Design the housing that guides the water round a thruster's propeller and ties its motor to an underwater vehicle. Coordinates are x outboard, y up, z ahead, in mm. The outer rim is centred on (77.5, 56, 151.3), and the axis points out along (-0.40, 0.66, 0.63). Two bosses for 2.9 mm tapping screws end at z = 124.5, at (104, 70.5) and (118, 63), facing aft. The duct passes a 63.6 mm hole in the vehicle's skin. The motor's 26 mm base seats 7 mm inside the rim, with three M2.5 threads on a 17 mm circle, one of them opposite the cable; its 4 mm cable leaves toward (-0.60, 0.33, -0.73), 3.6 mm behind the seat. The 55.6 mm propeller turns 28 mm inside the rim. Thrust is 13 N both ways, in salt water. 8,000 are needed yearly.

At 8,000 a year, one moulding replaces a ring, a motor mount and a bracket. PA6-GF30 is stiff enough to keep a small gap round the propeller and doesn't corrode.

The duct is 63 mm outside and 38 mm long. Its bore is narrowest, 56.6 mm, at the motor's seat and widens both ways, so both mould halves draw from there. At the propeller about 0.7 mm of clearance remains.

Three struts, 120° apart, carry a pointed nose with walls of about 1.7 mm, and 3 mm at the tip. Two are 2 mm thick to block little water. The third is 7.6 mm wide and has a 4.9 mm channel, in which the cable lies loose and can follow the motor out. Three recessed holes in the nose take the motor's screws from outside.

A lug 3 mm thick lies flat on the two bosses, although the duct is canted, so the screws go in straight. Two ribs prop it against the duct. Its two holes and the cable's hole through the duct's wall lie askew to the mould's draw, so they are drilled afterwards.

The part in CadQuery (millimetres):

```python
"""Right duct, in its own frame: the origin is the outer rim's centre, +z points out along the duct's axis, and x lies square to the vehicle's z."""

import math
import cadquery as cq

CLEAR = {2: 2.4, 2.5: 2.9, 3: 3.4, 4: 4.5}  # clearance holes
CABLE_D = 4
DUCT_AT, DUCT_IN, DUCT_UP = (77.5, 56, 151.3), 32.5, 41.5  # cant inward, and up or down
DUCT_L = 38
DUCT_WAIST = -19
MOUNT_Z = -7
DUCT_OUT = [(61.2, 0, -0.4), (62.7, -5, -20), (63, DUCT_WAIST), (62.7, -33, -20), (60.4, -DUCT_L, -0.4)]
DUCT_IN_ROWS = [(58.6, 0, -0.4), (56.7, -4, -10), (56.6, MOUNT_Z), (57.3, -DUCT_L, -0.4)]
CONE_D, CONE_TIP, CONE_WALL = 26, 8, 2
STRUT_R = DUCT_IN_ROWS[0][0] / 2 + 0.3
STRUTS, STRUT_T, WIDE_STRUT, WIDE_W, STRUT_TOP, STRUT_DRAFT = (230, 350), 2, 110, 7.6, -0.6, 1.5
CHANNEL_W, CHANNEL_TOP, CHANNEL_ENDS, CHEEK_H = 4.9, -2.4, (9, STRUT_R - 1.5), 6.4  # the cable lies loose between the wide strut's cheeks
MOTOR_SCREW_R, MOTOR_SCREW_TURN, MOTOR_SCREW_SEAT = 8.5, WIDE_STRUT - 60, -4.5
LUG_Z = 124.5
LUG_T = 3
LUG_HOLES = [(104, 70.5), (118, 63)]
LUG_PLATE = [(88, 68), (100, 78), (109, 76), (124.5, 64), (121, 56.5), (103, 57)]
LUG_RIBS, LUG_RIB_R, LUG_RIB_T = [(25, -36), (42, -33)], 35.2, 1.8  # angle round the duct, and where each rib runs out
CABLE_Z = -3.6
Z_DIR = cq.Vector(0, 0, 1)


def direction(angle):
    """The way out from the z axis at that angle."""
    return cq.Vector(math.cos(math.radians(angle)), math.sin(math.radians(angle)), 0)


def rounded(plane, rows):
    """A polygon of rows (x, y, corner radius), drawn on a plane."""
    wire = cq.Wire.makePolygon([cq.Vector(x, y, 0) for x, y, _ in rows], close=True)
    for x, y, radius in rows:
        if radius:
            corner = min(wire.Vertices(), key=lambda v: (v.Center() - cq.Vector(x, y, 0)).Length)
            wire = wire.fillet2D(radius, [corner])
    return cq.Workplane(plane).newObject([wire.moved(cq.Location(plane))]).toPending()


def section(outside, inside):
    """The half section of a turned piece, on the XZ plane."""
    rows = [*outside, *inside[::-1]]
    return rounded(cq.Plane.named("XZ"), [(d / 2, z, abs(edge[0]) if edge else 0) for d, z, *edge in rows])


def radial(angle, z, radius):
    """A plane that looks out from the z axis; its x lies along that axis."""
    way = direction(angle)
    return cq.Plane(way * radius + Z_DIR * z, Z_DIR, way)


def duct_plane():
    """The frame of the thruster in that corner of the vehicle."""
    cant, up = math.radians(DUCT_IN), math.radians(DUCT_UP)
    axis = cq.Vector(-math.cos(up) * math.sin(cant), math.sin(up), math.cos(up) * math.cos(cant))
    return cq.Plane(DUCT_AT, axis.cross(Z_DIR), axis)


def lug_plane(depth=0):
    """The lug's seat on the two bosses, or a plane that far behind it, in the duct's own frame."""
    return cq.Plane(cq.Location(duct_plane()).inverse * cq.Location(cq.Vector(0, 0, LUG_Z - depth)))


def ogive(inset):
    """The nose cone, or the hollow that far inside it."""
    radius, tip = CONE_D / 2 - inset, CONE_TIP - 1.5 * inset
    return (
        cq.Workplane("XZ")
        .moveTo(radius, MOUNT_Z)
        .bezier([(radius, MOUNT_Z), (radius - 2.2, MOUNT_Z + 4.5), (3.2, tip), (0, tip)])
        .lineTo(0, MOUNT_Z)
        .close()
        .revolve(360, (0, 0, 0), (0, 1, 0))
    )


def strut(angle, width, top):
    """A strut from the duct's axis to its wall."""
    way = direction(angle)
    half = width / 2
    half_top = half - (top - MOUNT_Z) * math.tan(math.radians(STRUT_DRAFT))
    rows = [
        (-half, MOUNT_Z, 0),
        (half, MOUNT_Z, 0),
        (half_top, top, 0.35 * width),
        (-half_top, top, 0.35 * width),
    ]
    return rounded(cq.Plane((0, 0, 0), Z_DIR.cross(way), way), rows).extrude(STRUT_R)


def radial_plan(angle, start, end, width, z):
    """A rectangle that points out from the z axis, between two radii."""
    plane = cq.Plane((0, 0, z), direction(angle), Z_DIR)
    return cq.Workplane(plane).center((start + end) / 2, 0).rect(end - start, width)


def lug_rib(angle, foot):
    """It props the lug against the duct's wall."""
    way = direction(angle)
    seat = lug_plane(LUG_T - 1)
    root, tip = ((seat.origin - way * radius).dot(seat.zDir) / seat.zDir.z for radius in (STRUT_R, LUG_RIB_R))
    side = [(STRUT_R, root, 0), (STRUT_R, foot, 0), (STRUT_R + 1, foot, 0), (LUG_RIB_R, tip, 0)]
    profile = rounded(cq.Plane((0, 0, 0), way, way.cross(Z_DIR)), side).extrude(LUG_RIB_T, both=True)
    return (
        radial_plan(angle, STRUT_R / 2, 1.5 * STRUT_R, LUG_RIB_T, tip)
        .extrude(foot - tip, taper=0.7)
        .intersect(profile)
    )


def motor_screws(z):
    """The motor screws' places at that height."""
    return cq.Workplane("XY", origin=(0, 0, z)).polarArray(MOTOR_SCREW_R, MOTOR_SCREW_TURN, 360, 3)


def nose_core():
    """The hollow in the nose, and the cable's channel."""
    post = cq.Solid.makeCone(3.6, 3.9, CONE_TIP - MOUNT_Z)
    channel = (
        radial_plan(WIDE_STRUT, *CHANNEL_ENDS, CHANNEL_W, MOUNT_Z - CHEEK_H)
        .extrude(CHANNEL_TOP - MOUNT_Z + CHEEK_H, taper=STRUT_DRAFT)
        .faces(">Z")
        .edges()
        .filter(lambda e: e.Length() > CHANNEL_W)
        .fillet(1.2)
    )
    return (
        ogive(CONE_WALL)
        .cut(motor_screws(MOUNT_Z).eachpoint(lambda loc: post.moved(loc), True))
        .union(channel)
    )


def duct_moulding():
    """Duct, lug, struts and nose in one."""
    seat = lug_plane()
    plate = rounded(seat, [(x, y, 3) for x, y in LUG_PLATE]).val()
    duct = cq.Workplane(obj=cq.Solid.extrudeLinear(plate, [], cq.Vector(0, 0, -LUG_T / seat.zDir.z)))
    for rib in LUG_RIBS:
        duct = duct.union(lug_rib(*rib))
    duct = duct.cut(cq.Workplane("XY").circle(STRUT_R).extrude(1.5 * DUCT_L, both=True))
    duct = duct.union(section(DUCT_OUT, DUCT_IN_ROWS).revolve(360, (0, 0, 0), (0, 1, 0)))
    duct = duct.union(ogive(0))
    for angle in STRUTS:
        duct = duct.union(strut(angle, STRUT_T, STRUT_TOP))
    duct = duct.union(strut(WIDE_STRUT, WIDE_W, STRUT_TOP))
    cheeks = radial_plan(WIDE_STRUT, CONE_D / 2 + 0.3, STRUT_R, WIDE_W, MOUNT_Z).extrude(-CHEEK_H, taper=STRUT_DRAFT)
    head = cq.Solid.makeCone(2.45, 2.65, CONE_TIP)
    return (
        duct.union(cheeks)
        .cut(nose_core())
        .cut(motor_screws(MOTOR_SCREW_SEAT).eachpoint(lambda loc: head.moved(loc), True))
        .cut(motor_screws(MOTOR_SCREW_SEAT).circle(CLEAR[2.5] / 2).extrude(MOUNT_Z - MOTOR_SCREW_SEAT))
    )


def make_right_duct():
    lug_holes = cq.Workplane(lug_plane()).pushPoints(LUG_HOLES).circle(3.2 / 2).extrude(-(LUG_T + 0.5))
    cable_hole = (
        cq.Workplane(radial(WIDE_STRUT, MOUNT_Z + CABLE_Z, STRUT_R + 3))
        .circle(CABLE_D / 2 + 0.1)
        .extrude(-6)
    )
    return duct_moulding().cut(lug_holes).cut(cable_hole)


result = make_right_duct()
```
